- Hangs one end of a wheelbarrow's axle from the frame rail above and outside it.
- Datum: axle centre, on the face towards the wheel; x outwards, z up, mm.
- Frame rail: 31.75 diameter tube running lengthwise, centre at x 101, z 118. Welded joint.
- Axle: M12 bolt with 24 diameter washer and nut on the outer side, tightened to 30 Nm. It clamps the strut against a 16.8 diameter sleeve.
- The wheel's bearing flange, 28 diameter, rubs on the inner face.
- Tyre: 400 diameter, 100 wide, middle at x -51; leave 25 clear for caked muck.
- Load: 1,100 N upwards at the axle, plus kerb knocks.
- Mud and urine.
- 8,000 a year, used on both sides.

The rail is 101 mm further out than the axle, so this is a bracket in bending. It starts upright, to give sleeve and bearing a flat face, and kinks 19 mm above the axle to 45°, straight at the rail. That leaves more than 60 mm to the tyre.

A flat strip would be too limber, so it is a channel 76 mm wide with 22 mm flanges, in 2.66 mm S355. As a lone cantilever, 1,100 N x 90 mm over 680 mm³ gives 146 MPa at the rail.

The flanges point away from the wheel and shelter the bolt head. At the top they are coped to wrap the rail's underside, which lengthens the seam.

At 8,000 a year a press tool pays: blank, press, trim, pierce. Low flanges, a 10 mm radius at the kink and round corners suit it. The 13 mm hole leaves the M12 bolt room after galvanising.

CAD program (CadQuery, mm):

```python
"""Strut."""

from math import cos, radians, sin
import cadquery as cq

TYRE_D = 400
BEARING_L = 100
SLEEVE_L = BEARING_L + 1
AXLE_Z = TYRE_D / 2
AXLE_HOLE = 13
FORK_PLAY = 1  # lets the wheel in between the galvanised struts, which spring in against the sleeve as the nut is tightened
FORK = (SLEEVE_L + FORK_PLAY) / 2  # from the wheel's middle to each strut
RAIL_D = 31.75
RAIL_X = 152
RAIL_Z = 318
SHEET, SHEET_R = 2.66, 3
STRUT_W, STRUT_DEPTH, STRUT_DROP, STRUT_SLANT, STRUT_R, STRUT_CORNER = 76, 22, 20, 45, 10, 6
STRUT_SHORT = 2  # the coped flanges end this far short of the rail's centre
STRUT_RAIL = cq.Vector(RAIL_X - FORK, RAIL_Z - AXLE_Z)  # the rail's centre, from the strut's axle hole


def strut_line(inset):
    """Foot, kink and top of the strut in x and z, at a depth from the face that looks at the wheel."""
    up = cq.Vector(sin(radians(STRUT_SLANT)), cos(radians(STRUT_SLANT)))
    top = STRUT_RAIL - up * STRUT_SHORT + cq.Vector(up.y, -up.x) * (inset - SHEET / 2)
    return [cq.Vector(inset, -STRUT_DROP), top - up * ((top.x - inset) / up.x), top]


def strut_form(inset, open_side):
    """The strut's channel as a solid bar: its outside at inset 0, its hollow at one thickness."""
    web = strut_line(inset)
    kink = (web[1].x, 0, web[1].y)
    return (
        cq.Workplane("XZ")
        .polyline([*open_side, *reversed(web)])
        .close()
        .extrude(STRUT_W / 2 - inset, both=True)
        .edges(cq.selectors.NearestToPointSelector(kink))
        .fillet(STRUT_R - inset)
        .edges("%CIRCLE")
        .fillet(SHEET_R + SHEET - inset)
    )


strut = (
    strut_form(0, strut_line(STRUT_DEPTH))
    .cut(strut_form(SHEET, strut_line(STRUT_DEPTH)))
    .edges("|Y")
    .edges("<Z")
    .edges(">X")
    .fillet(STRUT_CORNER)
)
rail = cq.Workplane("XZ").moveTo(STRUT_RAIL.x, STRUT_RAIL.y).circle(RAIL_D / 2).extrude(STRUT_W, both=True)
strut = strut.cut(rail)  # coped to the rail
strut = strut.cut(cq.Workplane("YZ").circle(AXLE_HOLE / 2).extrude(2 * SHEET, both=True))

result = strut
```
